- Front wall of a toy tank's turret. It holds the gun barrel.
- Measure from the middle of its foot on the deck.
- Barrel: a flat piece 3 mm thick, standing upright, with a tenon 14 mm high centred 15 mm up. Its muzzle is 72 mm ahead of the wall and takes 12 N downward or 3 N sideways.
- Side walls: 3 mm thick, outer faces 23.5 mm either side of the datum. Each ends in a finger 10.5 mm high, centred 16 mm up, which comes flush with this wall's outer face.
- Roof: 3 mm thick, top 32 mm up, with a 10 mm wide tab on the centre line.
- Deck: slot 10.25 x 3.25 mm on the centre line, 3 mm deep.
- Children glue it; it lives indoors. Coloured outside, no paint.
- Yearly need: 3,000.

The barrel sets the load: 12 N at 72 mm is 864 N mm, trying to bend the wall out of its plane. At barrel height the wall is 47 mm wide, less two 3 mm notches and a 3.25 mm slot, which leaves 37.75 mm. If that section took the whole moment, 3 mm board would see 864 / 57 = 15 MPa. MDF breaks at about 30, so one thickness is enough.

The barrel's mortise is 14.25 x 3.25 mm. It leaves 7.9 mm of board below it and 6.9 mm up to the roof's notch.

The other joints follow the neighbours with 0.25 mm of play for glue: edge notches 10.75 mm high for the side walls' fingers, and a notch 10.25 mm wide and 3 mm deep for the roof's tab. The 10 mm tenon at the foot has chamfered corners so that it starts easily.

I laser-cut it from foil-faced MDF, colour outward.

CAD program (OpenSCAD, mm):

```openscad
// Turret front.

$fn = 96;

BOARD = 3;  // MDF, sold with an orange foil on one face
PLAY = 0.25;  // of a tab in its slot, filled by glue
TENON_CHAMFER = 0.5;
TAB = 10;  // tabs of the roof and of the turret's walls
TURRET_W = 47;
TURRET_H = 32;
FINGER = 10.5;
BARREL_RISE = 15;  // its root above the deck
TENON_H = 14;

// A turret wall standing on y = 0, notched for the roof.
module wall_outline(length) {
    difference() {
        union() {
            translate([-length / 2, 0])
                square([length, TURRET_H]);
            // tenon into the deck
            polygon([
                [-TAB / 2 + TENON_CHAMFER, -BOARD],
                [TAB / 2 - TENON_CHAMFER, -BOARD],
                [TAB / 2, -BOARD + TENON_CHAMFER],
                [TAB / 2, BOARD],
                [-TAB / 2, BOARD],
                [-TAB / 2, -BOARD + TENON_CHAMFER]
            ]);
        }
        translate([0, TURRET_H])
            square([TAB + PLAY, 2 * BOARD], center = true);
    }
}

module end_wall_outline() {
    difference() {
        wall_outline(TURRET_W);
        for (side = [-1, 1])
            translate([side * TURRET_W / 2, TURRET_H / 2])
                square([2 * BOARD, FINGER + PLAY], center = true);
    }
}

module front() {
    linear_extrude(height = BOARD)
        difference() {
            end_wall_outline();
            // mortise for the barrel
            translate([0, BARREL_RISE])
                square([BOARD + PLAY, TENON_H + PLAY], center = true);
        }
}

front();
```
